A robot's hollow pedestal stands on a steel table and holds a motor and wiring. This part closes it from below. 500 are needed a year.

Datum: the pedestal's round axis, x toward the rear.
- Opening to close: radius 85 mm round the axis at the front, running back to x = 161, where it is 140 mm wide.
- The pedestal offers a flat seat 4.5 mm above the table, with M4 threads at (−64, ±64), (40, ±88) and (128, ±80).
- The seat is the floor of a recess. Its wall has a radius of 98.5 mm round the axis, 18.5 mm round (128, ±72) and 10.5 mm round (160, ±64), with straight lines between.
- Nothing may touch the table, screw heads included.
- Keep clear of the Ø8 dowels at (20, ±106).
- It carries only its own weight and stray wiring, in a dry hall.

With no load to speak of, this is a flat lid, and height decides its thickness. Of the 4.5 mm available, 2 mm steel and 2.2 mm button heads leave 0.3 mm above the table. Laser cutting gives the outline and the six Ø4.5 holes in one step, and zinc plating keeps rust off.

The outline follows the opening: a 98 mm radius at the front, then sides that swell round the rear screws, and rounded corners at x = 170. It laps the opening by 8 mm or more all round and leaves at least 7 mm from each screw's centre to the edge. At x = 20 it ends about 97 mm from the centre line, inside the dowels. The recess leaves it a gap of 0.5 mm all round.

CAD program (CadQuery, mm):

```python
"""Bottom plate."""

import math
import cadquery as cq

CLEAR = {3: 3.4, 4: 4.5, 5: 5.5, 6: 6.6, 12: 13.5}


def paired(*points):
    """The points and their mirror images in the x axis."""
    return [(x, side * y) for x, y in points for side in (1, -1)]


BOTTOM_CIRCLES = [(0, 0, 98), (128, -72, 18), (160, -64, 10), (160, 64, 10), (128, 72, 18)]
BOTTOM_SCREWS = paired((-64, 64), (40, 88), (128, 80))
BOTTOM_T = 2


def hull(circles):
    """The outline round circles (x, y, r), given counter-clockwise."""
    normals = []
    for (xa, ya, ra), (xb, yb, rb) in zip(circles, circles[1:] + circles[:1]):
        dx, dy = xb - xa, yb - ya
        normals.append(math.atan2(dy, dx) - math.acos((ra - rb) / math.hypot(dx, dy)))

    def rim(k, turn):
        x, y, r = circles[k % len(circles)]
        return (x + r * math.cos(turn), y + r * math.sin(turn))

    outline = cq.Workplane("XY").moveTo(*rim(0, normals[-1]))
    for k, turn in enumerate(normals):
        before = normals[k - 1]
        middle = before + (turn - before) % math.tau / 2
        outline = outline.threePointArc(rim(k, middle), rim(k, turn)).lineTo(*rim(k + 1, turn))
    return outline.close()


result = (
    hull(BOTTOM_CIRCLES)
    .pushPoints(BOTTOM_SCREWS)
    .circle(CLEAR[4] / 2)
    .extrude(BOTTOM_T)
)
```
